We need the housing that closes the gear room of a reducer at the motor end and holds two bearings in line. Put z = 0 at its joint with the steel ring gear, z toward the motor.

Ring gear: 90 mm outside, 68 mm bore, M5 threads on a 78 mm circle at 45, 135, 225 and 315°, pin hole 6.03 x 7 on a 79 mm circle at 112.5°. A 59 mm carrier turns up to z = −5.9, then a 35 mm collar.

Bearing 47 x 9 starts at z = −2.9 behind a 0.3 mm shim; it brings 505 N radially and 850 N toward the output. Bearing 55 x 9 starts at z = 12. Both go in from the motor side.

The motor adapter sits at z = 30: 60 mm bore, M4 screws reaching 11 mm in on an 81 mm circle at 30, 120, 210 and 300°, pin hole 6.03 x 7 on a 79 mm circle at 270°. It passes on 39.4 N m at peak, and must come off without opening this joint. Keep it light and grease-tight. Volume: 3,000.

Both bearings enter from the motor side, so the bores step down that way, 54.99 then 46.98 mm, and are cut in one chucking. That keeps them in line. The part is turned from 6061-T6 bar for low mass, and anodised.

A 43 mm lip, 1.8 thick, stops the shim and takes the pull: 850 / (π x 47 x 1.8) = 3.2 MPa in shear. The step at z = 12 stops the larger bearing, and a 58 mm circlip groove shuts it in.

The 67.97 mm spigot, 5 long, ends 0.9 mm short of the carrier and has a groove for a 1 mm O-ring. The M5 heads sink into 11 mm deep counterbores under the adapter, which has M4 screws of its own. So the adapter comes off and the gear room stays shut. A 59.97 mm pilot, 2.5 high, centres the adapter, and a pressed dowel at each face sets the angle.

The part in CadQuery (millimetres):

```python
"""Rear housing, with z = 0 at its joint with the ring gear.

A name that ends in _AT is a station measured from the reducer's mounting face, at the output end; the joint lies at REAR_AT.
"""

import math
import cadquery as cq

EDGE = 0.3  # broken edges, seams and the mouths of holes
LEAD = 0.5  # lead-in of seats and spigots
ROOT = 0.4  # radius in turned corners
SMALL_ROOT = 0.2  # under the corner of a slim bearing
PITCH = {4: 0.7, 5: 0.8, 6: 1, 10: 1.5}
DRILL_POINT = 118
SLIP = 0.03  # play of a spigot, taken off the inner piece
BODY_D = 90
FRONT_L = 25.5
RING_L = 36.5
REAR_L = 30
RING_AT = FRONT_L
REAR_AT = RING_AT + RING_L
CORNERS = (45, 135, 225, 315)
SCREW_CLEAR = 5.5
REAR_CIRCLE = 78
SINK_D = 9.5
REAR_SINK_DEEP = 11
THREAD_DEEP = 12.5
ADAPTER_SCREW_M = 4
ADAPTER_CIRCLE = 81
ADAPTER_ANGLES = (30, 120, 210, 300)
SPIGOT_D = 68
REAR_SPIGOT_L = 5
ORING_GROOVE_D = 66.4
ORING_GROOVE_W = 1.3
ORING_LAND = 1.4  # from the joint face to the groove
DOWEL_D = 6
DOWEL_CIRCLE = 79
REAR_DOWEL_ANGLE = 112.5
ADAPTER_DOWEL_ANGLE = 270
DOWEL_IN = 10  # pressed length
DOWEL_DRILL = 5.8
DOWEL_SPARE = 1  # reamed beyond the pin, and drilled beyond that
DOWEL_TIGHT = (DOWEL_D - 0.02, DOWEL_IN + DOWEL_SPARE)  # diameter and depth
TAIL_BEARING = dict(bore=30, outer=47, width=9, corner=0.3, inner_land=35.2, outer_land=41.8, seal_d=42.8, seal_t=0.9, ball=4.8, balls=14)
INPUT_BEARING = dict(bore=30, outer=55, width=9, corner=0.3, inner_land=38.5, outer_land=46.5, seal_d=48, seal_t=0.9, ball=5.5, balls=13)
TAIL_BORE = TAIL_BEARING["outer"] - 0.02  # N7
INPUT_BORE = INPUT_BEARING["outer"] - 0.01  # K7: when warm, the input bearing floats with the motor's shaft
RELIEF_DEEP = 0.2
INPUT_BORE_CLIP = dict(t=2, groove=58, slot=2.15, lug=6.8, back=5, hole=2.5, gap=7.6)
PLANET_W = 20
SUN_W = 22
MESH_AT = 40.5  # the middle of all teeth
SUN_AT = MESH_AT - SUN_W / 2
PLANET_FLOAT = 0.2
WASHER_T = 0.5
REAR_CHEEK_T = 5
WINDOW_L = PLANET_W + 2 * WASHER_T + PLANET_FLOAT
WINDOW_AT = MESH_AT - WINDOW_L / 2
TAIL_AT = WINDOW_AT + WINDOW_L + REAR_CHEEK_T
SPACER_T = 3
SHIM_T = 0.3
TAIL_BEARING_AT = TAIL_AT + SPACER_T
SHIM_AT = TAIL_BEARING_AT - SHIM_T
HUB_AT = SUN_AT + SUN_W
NOSE_L = 21
COLLAR_L = 1.5
INPUT_BEARING_AT = HUB_AT + NOSE_L + COLLAR_L
INPUT_CLIP_AT = INPUT_BEARING_AT + INPUT_BEARING["width"]
LIP_D = 43  # the tail bearing's stop
SHIM_RELIEF_D = TAIL_BEARING["outer"] + 2 * RELIEF_DEEP
INPUT_SEAT_L = 16  # from the bearing's shoulder
REAR_MOUTH_D = 56
ADAPTER_SPIGOT_L = 2.5
ADAPTER_BORE = 60


def polar(radius, degrees):
    return radius * math.cos(math.radians(degrees)), radius * math.sin(math.radians(degrees))


def drill_point(d):
    return d / 2 / math.tan(math.radians(DRILL_POINT / 2))


def half_section(*corners):
    """The half section of a turned piece. A corner is (diameter, z), (diameter, z, chamfer) or (diameter, z, 0, radius)."""
    points = [(d / 2, z) for d, z, *_ in corners]
    section = cq.Sketch().polygon([*points, points[0]])
    for d, z, *edge in corners:
        if edge:
            section.reset().vertices(cq.selectors.NearestToPointSelector((d / 2, z, 0)))
            if len(edge) == 1:
                section.chamfer(edge[0])
            else:
                section.fillet(edge[1])
    return section.reset()


def turned(*corners):
    """A piece turned about the z axis."""
    return cq.Workplane("XZ").placeSketch(half_section(*corners)).revolve(360, (0, 0, 0), (0, 1, 0))


def square_groove(land_d, floor_d, z, width):
    """The corners of a square groove, met while z rises."""
    return [(land_d, z), (floor_d, z), (floor_d, z + width), (land_d, z + width)]


def tapped_hole(d, deep):
    """A blind thread, drilled three pitches deeper."""
    core, drilled = d - PITCH[d], deep + 3 * PITCH[d]
    return turned((0, 0), (d + 2 * EDGE, 0), (d, -EDGE), (d, -deep), (core, -deep), (core, -drilled), (0, -drilled - drill_point(core)))


def dowel_hole(d, deep):
    """A blind reamed hole, drilled smaller and deeper."""
    core, drilled = DOWEL_DRILL, deep + DOWEL_SPARE
    return turned((0, 0), (d + 2 * EDGE, 0), (d, -EDGE), (d, -deep), (core, -deep), (core, -drilled), (0, -drilled - drill_point(core)))


spigot, pilot, end = SPIGOT_D - SLIP, ADAPTER_BORE - SLIP, REAR_L + ADAPTER_SPIGOT_L
lip, stop, clip = (at - REAR_AT for at in (SHIM_AT, INPUT_BEARING_AT, INPUT_CLIP_AT))
housing = turned(
    (LIP_D, -REAR_SPIGOT_L), (spigot, -REAR_SPIGOT_L, LEAD),
    *square_groove(spigot, ORING_GROOVE_D, -ORING_LAND - ORING_GROOVE_W, ORING_GROOVE_W), (spigot, 0, 0, ROOT),
    (BODY_D, 0, EDGE), (BODY_D, REAR_L, EDGE), (pilot, REAR_L, 0, ROOT), (pilot, end, LEAD), (REAR_MOUTH_D, end, EDGE),
    (REAR_MOUTH_D, stop + INPUT_SEAT_L + (REAR_MOUTH_D - INPUT_BORE) / 2), (INPUT_BORE, stop + INPUT_SEAT_L),
    *square_groove(INPUT_BORE, INPUT_BORE_CLIP["groove"], clip, INPUT_BORE_CLIP["slot"])[::-1], (INPUT_BORE, stop, 0, SMALL_ROOT),
    (TAIL_BORE, stop, LEAD), *square_groove(TAIL_BORE, SHIM_RELIEF_D, lip, INPUT_BORE_CLIP["slot"])[:0:-1], (LIP_D, lip, EDGE))

housing = (
    housing.copyWorkplane(cq.Workplane("XY", origin=(0, 0, REAR_L)))
    .pushPoints([polar(REAR_CIRCLE / 2, a) for a in CORNERS])
    .cboreHole(SCREW_CLEAR, SINK_D, REAR_SINK_DEEP)
)
for angle in ADAPTER_ANGLES:
    housing = housing.cut(tapped_hole(ADAPTER_SCREW_M, THREAD_DEEP).translate((*polar(ADAPTER_CIRCLE / 2, angle), REAR_L)))

dowel = dowel_hole(*DOWEL_TIGHT)
housing = housing.cut(dowel.rotate((0, 0, 0), (1, 0, 0), 180).translate((*polar(DOWEL_CIRCLE / 2, REAR_DOWEL_ANGLE), 0)))
housing = housing.cut(dowel.translate((*polar(DOWEL_CIRCLE / 2, ADAPTER_DOWEL_ANGLE), REAR_L)))

result = housing
```
